- Two of these carry the torque of an outside switch lever through the cover to a fork inside. They also stop the lever at both ends of its 52° swing.
- They stand 16 mm from the lever's pivot, on opposite sides.
- Lever and fork are 3 mm plates whose facing surfaces must stay 7.2 mm apart. Each has a 6 mm drilled seat for every sleeve.
- An M4 screw runs through lever, sleeve and fork and clamps them.
- Between the plates each sleeve travels in a curved slot in a 2.5 mm steel pivot plate. The slot is 10 mm wide, with the centres of its end radii 48.4° apart. The cover's own slot is wider and must not act as the stop.
- Worst load: 200 N at 87 mm is 17.4 N m. If one sleeve takes it all, that is 1.1 kN.
- Quantity: 3,000 a year, for dry indoor use.

An M4 screw in a clearance hole would let the lever rattle and would take the stop load in its thread. Here the sleeve carries the load and the screw only clamps.

Each end has a spigot 5.92 mm in diameter, with 0.08 mm of play in its seat. The spigots are 2.5 mm long in 3 mm plates, so the screw clamps the plates onto the sleeve's shoulders and never bottoms on the spigot. The shoulders are 7.2 mm apart and set the gap between lever and fork.

The 9 mm body turns the slot's 48.4° into a 52° swing. At the stop it presses on the plate with 1,090 N / (9 x 2.5 mm) = 48 MPa. The weakest section is the spigot round the 4.2 mm bore: 1,100 N over 13.7 mm² is 80 MPa of shear.

The body stays at the size of 9 mm bright bar, so only the spigots and bore are cut. Free-cutting steel suits 3,000 small turned parts.

The model, in build123d:

```python
"""Sleeve."""

from build123d import *

SHEET = 1.5
SPACER = 5
DISC_H = 0.7  # the DIN 2093 disc spring under the lever, 1.15 high when free: 250 N
SLEEVE_D, SPIGOT_D, SPIGOT_L, SPIGOT_PLAY = 9, 6, 2.5, 0.08
UP = (Align.CENTER, Align.CENTER, Align.MIN)

length = DISC_H + SHEET + SPACER
with BuildPart() as p:
    Cylinder(SLEEVE_D / 2, length, align=UP)
    with Locations((0, 0, -SPIGOT_L)):
        Cylinder((SPIGOT_D - SPIGOT_PLAY) / 2, length + 2 * SPIGOT_L, align=UP)
    Hole(4.2 / 2)

result = p.part
```
